Marshmallows, 12 to 14 mm across and 11 to 15 long, queue at the top of a toy blaster's drop chute. This part must push the first one down and hold back the rest, once per stroke.

Distances are from the nose (x) and the pump's axis (y up, z sideways). The chute is 20.2 mm wide, narrowing to 19.8 at its front wall, x = 15.5; its rear is at x = 36.5. The first marshmallow lies on two rails at y = 38.6, about 11 mm apart, against a central fin up to 1.6 mm thick whose foot is at y = 40.5 and whose stop face is at x = 21. Behind that face the fin runs on under the chute's roof, down to y = 51.1. The roof is an arch about y = 43.5, its crown at y = 53.6, falling to 53.4 at the front wall.

The drive is a 3 mm pin at y = 8, between z = 7.85 and 11.2, that moves from x = 19 back to 33. A side pocket reaches z = 10.1 and y = -7.8. A marshmallow on the axis must stay free. About 1 N is needed at the marshmallow, amid sugar and damp; 50,000 a year.

Turning the pin's 14 mm of travel into a 12 mm drop takes a slot at about 41 degrees. It lies in a cheek at one side, 3.4 mm wide for the 3 mm pin. Twelve millimetres brings the finger's underside down to the rails, so the marshmallow is pushed right through.

The finger is 10.2 mm wide to pass between the rails, 1.8 mm thick and arched over the marshmallow. It ends at x = 31.4, 10.4 mm past the fin's stop, so even an 11 mm marshmallow is pushed alone, and the tip then holds the next. A 2.6 mm fork clears the fin.

The stem is 1.6 mm thick. Its 19.3 mm wide foot guides it in the chute, and when down stops at y = 8, just above a 14 mm marshmallow on the axis.

I choose food-grade acetal because it slides on the chute and the pin without grease. It is moulded, with one slide for the slot.

The model, in FreeCAD:

```python
"""Feed gate. The escapement. On the pull its finger squeezes the leading marshmallow down between the rails, with about 1 N, and off the fin's stop.
That one is then free to move forward and fall, while the finger's tip takes the thrust of the rest"""

from math import atan2, degrees, hypot, radians, sqrt, tan
import FreeCAD as App
import Part
from FreeCAD import Vector

WALL = 2
CORE_DRAFT = 0.6
PLAY = 0.2
CHUTE_X, CHUTE_L, CHUTE_W = 15.5, 21, 20.2  # longer and wider than a marshmallow's diagonal
CHUTE_TOP = 43.5
FIN_X = 21
FIN_FOOT = 40.5
RIDGE = 0.3
CHUTE_BACK = CHUTE_X + CHUTE_L
BOLT_TRAVEL = 14
GATE_W, GATE_T, GATE_DROP, GATE_FOOT, GATE_FOOT_H = 19.3, 1.6, 12, 20, 6
FINGER_L, FINGER_W, FINGER_T, FORK_W = 10.4, 10.2, 1.8, 2.6  # forked round the fin, it reaches less than any marshmallow's length past the fin's stop, so it pushes only one
CAM_X = 19
CAM_Y = 8
CAM_PIN = 3
GATE_X = CHUTE_X + PLAY + GATE_T
CHEEK_Z = GATE_W / 2 - GATE_T
HORN_Z, FINGER_X = CHEEK_Z - PLAY, FIN_X + FINGER_L


def on_arc(x, r, z):
    """The point at z, sideways, on an arc about the centre of the chute's roof."""
    return Vector(x, CHUTE_TOP + sqrt(r**2 - z**2), z)


def prong(x, inset):
    """The outline of one side of the forked finger, drawn in by its draft."""
    outer, inner = radius - inset, radius - FINGER_T + inset
    low, high = FORK_W / 2 + inset, FINGER_W / 2 - inset
    middle = (low + high) / 2
    return Part.Wire([
        Part.LineSegment(on_arc(x, inner, low), on_arc(x, outer, low)).toShape(),
        Part.Arc(on_arc(x, outer, low), on_arc(x, outer, middle), on_arc(x, outer, high)).toShape(),
        Part.LineSegment(on_arc(x, outer, high), on_arc(x, inner, high)).toShape(),
        Part.Arc(on_arc(x, inner, high), on_arc(x, inner, middle), on_arc(x, inner, low)).toShape(),
    ])


def cheek(x, inset):
    """The corners of the gate's cheek, drawn in by its draft. Its top slopes at 45 degrees."""
    return [
        Vector(x, bottom + inset, CHEEK_Z + inset),
        Vector(x, top - GATE_T - (sqrt(2) - 1) * inset, CHEEK_Z + inset),
        Vector(x, top - (sqrt(2) + 1) * inset, radius - inset),
        Vector(x, bottom + inset, radius - inset),
    ]


def polygon(points):
    """The flat face with these corners."""
    return Part.Face(Part.makePolygon(points + points[:1]))


def slot(length, width, height):
    """A round-ended bar along x, centred on the origin and standing on the XY plane."""
    r = width / 2
    end = length / 2 - r
    outline = Part.Wire([
        Part.LineSegment(Vector(-end, -r, 0), Vector(end, -r, 0)).toShape(),
        Part.Arc(Vector(end, -r, 0), Vector(end + r, 0, 0), Vector(end, r, 0)).toShape(),
        Part.LineSegment(Vector(end, r, 0), Vector(-end, r, 0)).toShape(),
        Part.Arc(Vector(-end, r, 0), Vector(-end - r, 0, 0), Vector(-end, -r, 0)).toShape(),
    ])
    return Part.Face(outline).extrude(Vector(0, 0, height))


def cam_slot(width):
    """The pin's way across the gate's cheek."""
    way = slot(hypot(BOLT_TRAVEL, GATE_DROP) + width, width, 2 * GATE_T)
    way.Placement = App.Placement(
        Vector(CAM_X + BOLT_TRAVEL / 2, CAM_Y + GATE_DROP / 2, HORN_Z),
        App.Rotation(Vector(0, 0, 1), degrees(atan2(GATE_DROP, BOLT_TRAVEL))),
    )
    return way


top, bottom, radius = GATE_FOOT + GATE_FOOT_H, CAM_Y - CAM_PIN / 2 - PLAY - GATE_T, GATE_W / 2

# finger
draft = (FINGER_X - GATE_X) * tan(radians(CORE_DRAFT))
finger = Part.makeLoft([prong(GATE_X, 0), prong(FINGER_X, draft)], True, True)
finger = finger.fuse(finger.mirror(Vector(0, 0, 0), Vector(0, 0, 1)))

# its lead-in
lead_in = Part.makeCone(
    GATE_W / 2 - FINGER_T, (GATE_W - 1) / 2, WALL, Vector(FINGER_X - WALL, CHUTE_TOP, 0), Vector(1, 0, 0)
)
finger = finger.cut(lead_in)

# stem and foot
left, right = Vector(GATE_X, GATE_FOOT, -FINGER_W / 2), Vector(GATE_X, GATE_FOOT, FINGER_W / 2)
top_left, top_right = on_arc(GATE_X, radius, -FINGER_W / 2), on_arc(GATE_X, radius, FINGER_W / 2)
stem = Part.Face(Part.Wire([
    Part.LineSegment(left, top_left).toShape(),
    Part.Arc(top_left, on_arc(GATE_X, radius, 0), top_right).toShape(),
    Part.LineSegment(top_right, right).toShape(),
    Part.LineSegment(right, left).toShape(),
])).extrude(Vector(-GATE_T, 0, 0))
foot = Part.makeBox(GATE_T, GATE_FOOT_H, GATE_W, Vector(GATE_X - GATE_T, GATE_FOOT, -GATE_W / 2))
cheek_root = polygon(cheek(GATE_X, 0)).extrude(Vector(-GATE_T, 0, 0))
fork = slot(CHUTE_W, FORK_W, GATE_T)
fork.Placement = App.Placement(
    Vector(GATE_X - GATE_T, FIN_FOOT - 4 * PLAY + CHUTE_W / 2, 0),
    App.Rotation(Vector(1, 1, 1), 120),  # x to y, y to z, z to x
)
gate = stem.multiFuse([foot, cheek_root]).removeSplitter().cut(fork)

cheek_l = CHUTE_BACK - RIDGE - PLAY - GATE_X
near = cheek(GATE_X, 0)
far = cheek(GATE_X + cheek_l, cheek_l * tan(radians(CORE_DRAFT)))
sides = [polygon([near[i - 1], near[i], far[i], far[i - 1]]) for i in range(4)]
cheek_plate = Part.makeSolid(Part.makeShell([polygon(near), polygon(far)] + sides))

result = gate.fuse(finger).fuse(cheek_plate).removeSplitter()
result = result.cut(cam_slot(CAM_PIN + 2 * PLAY)).removeSplitter()
Part.show(result)
```
